The upper tube of a piezo strut joins the drive's housing to a collar that guides the moving rod. Heights are from its lower face.

- Housing, below: Ø11.18 register 1 mm long, then M11 × 0.5 male thread ending at 4 mm; it has a flat 6.2 mm from the axis
- Collar, above: Ø12.78 rim, 1.2 mm thick, its top level with 18.4 mm; M11 × 0.5 male thread 3 mm long below the rim
- Both must line up within 0.02 mm play each
- Rod: carries a Ø7.3 ring that must be stopped when its lower face reaches 7.6 mm; force about 13 N
- Drive jaws: Ø5, up to 7.1 mm; their spring is Ø8, up to 6.6 mm
- The jaws must be visible for inspection through an opening with a cover, held by two M2 × 3 screws 3 mm either side of the flat's midline, at 8.8 and 5.2 mm
- Neighbouring struts allow Ø17
- Titanium neighbours, 4 K, vacuum, no trapped gas; 360 a year

A turned titanium tube, Ø15 and 18.4 mm long, matches its neighbours' shrinkage. Threads hold it; plain registers align it. The lower register is Ø11.2 and the upper recess Ø12.8, each giving 0.02 mm play.

The rod's stop is a rib left in the 10.5 mm bore, from 6.9 to 7.6 mm. Its 6.4 mm hole clears the Ø5 jaws and overlaps the Ø7.3 ring by 0.45 mm all round. It also stays 0.3 mm above the jaws' spring.

On one side I mill a flat 6.2 mm from the axis, open at the bottom to continue the housing's flat and closed by a peaked roof above. A Ø2.5 window at 5.2 mm looks onto the jaws. I mill the flat, window and screw holes with the tube screwed tight onto its own housing, in one setting with the housing's flat, and keep the two as a pair: milled apart, the thread would bring the flats together at any angle.

At the screws, 3 mm off the midline, the wall behind the flat is about 1.9 mm, over four M2 threads, which is enough for a cover without load. The screw holes are drilled right across; their far ends stay open and vent the tube.

The part in build123d (millimetres):

```python
"""Sleeve."""

from build123d import *

STROKE = 3.1  # each way
SLEEVE_Z = 24.5
COLLAR_Z = 42.9
SLEEVE_H = COLLAR_Z - SLEEVE_Z
SLEEVE_D = 15
STRUT_THREAD = 11
FINE = 0.5
SOCKET_L = 3.4
STRUT_BORE = STRUT_THREAD - FINE
REGISTER_D = 11.2
REGISTER_L = 1
EDGE = 0.2
FLAT_X = 6.2
SIDE_Z = 7
SIDE_CORNER = 1.3
SIDE_PLAY = 0.3
SIDE_SCREWS = ((-3, 1.8), (3, -1.8))
SIDE_OUTLINE = ((-4.2, 3.2), (-4.2, -2.6), (-2.2, -6), (4.2, -6), (4.2, 4.6), (1, 6.8))
SIGHT_D, SIGHT_AT = 2.5, (-0.2, -1.8)  # window under the side plate
RECESS_D = 12.8
COLLAR_T = 1.2
BUSH_L = 4.4
BUSH_TOP = 0.6
STOP_T = 0.8
RIB_BORE = 6.4
RIB_T = 0.7
STOP_Z = COLLAR_Z + BUSH_TOP - BUSH_L - STROKE - STOP_T
RIB_Z = STOP_Z - STROKE - SLEEVE_Z
ON_FLOOR = (Align.CENTER, Align.CENTER, Align.MIN)
FLAT = Pos(FLAT_X, 0, SIDE_Z) * Plane.YZ.location


def section(*points):
    """Half section of a round piece, from (diameter, z) points."""
    with BuildSketch(Plane.XZ) as half:
        Polygon(*[(d / 2, z) for d, z in points], align=None)
    return half.sketch


def socket(d, z, way):
    """Section points of the thread that takes a spigot."""
    return (d, z), (d, z + way * SOCKET_L), (d - FINE, z + way * SOCKET_L)


def side_pocket():
    """Outline of the flat for the side plate: its roof, opened out past the sleeve."""
    left, right, apex = (Vector(SIDE_OUTLINE[i]) + Vector(0, SIDE_PLAY) for i in (0, -2, -1))
    left, right = 2 * left - apex, 3 * right - 2 * apex
    with BuildSketch() as pocket:
        Polygon(left, (left.X, -2 * SIDE_Z), (right.X, -2 * SIDE_Z), right, apex, align=None)
        fillet(pocket.vertices().sort_by(Axis.Y)[-1], SIDE_CORNER + SIDE_PLAY)
    return pocket.sketch


RECESS_Z = SLEEVE_H - COLLAR_T
SLEEVE_REGISTER = [(REGISTER_D + 2 * EDGE, 0), (REGISTER_D, EDGE), (REGISTER_D, REGISTER_L + EDGE)]
SLEEVE_RECESS = [(RECESS_D + 2 * EDGE, SLEEVE_H), (RECESS_D, SLEEVE_H - EDGE), (RECESS_D, RECESS_Z)]

rib = (STRUT_BORE, RIB_Z - RIB_T), (RIB_BORE, RIB_Z - RIB_T), (RIB_BORE, RIB_Z), (STRUT_BORE, RIB_Z)  # lower end stop
with BuildPart() as sleeve:
    Cylinder(SLEEVE_D / 2, SLEEVE_H, align=ON_FLOOR)
    chamfer(sleeve.edges().filter_by(GeomType.CIRCLE), EDGE)
    revolve(section((0, 0), *SLEEVE_REGISTER, (STRUT_THREAD, REGISTER_L + EDGE), *socket(STRUT_THREAD, REGISTER_L, 1)[1:], *rib,
                    *socket(STRUT_THREAD, RECESS_Z, -1)[::-1], *SLEEVE_RECESS[::-1], (0, SLEEVE_H)), Axis.Z, mode=Mode.SUBTRACT)
    extrude(FLAT * side_pocket(), SLEEVE_D, mode=Mode.SUBTRACT)
    with Locations(FLAT):
        with Locations(*SIDE_SCREWS):  # their far ends vent the sleeve
            Hole(2 / 2)
        with Locations(SIGHT_AT):
            Hole(SIGHT_D / 2, 2)

result = sleeve.part
```
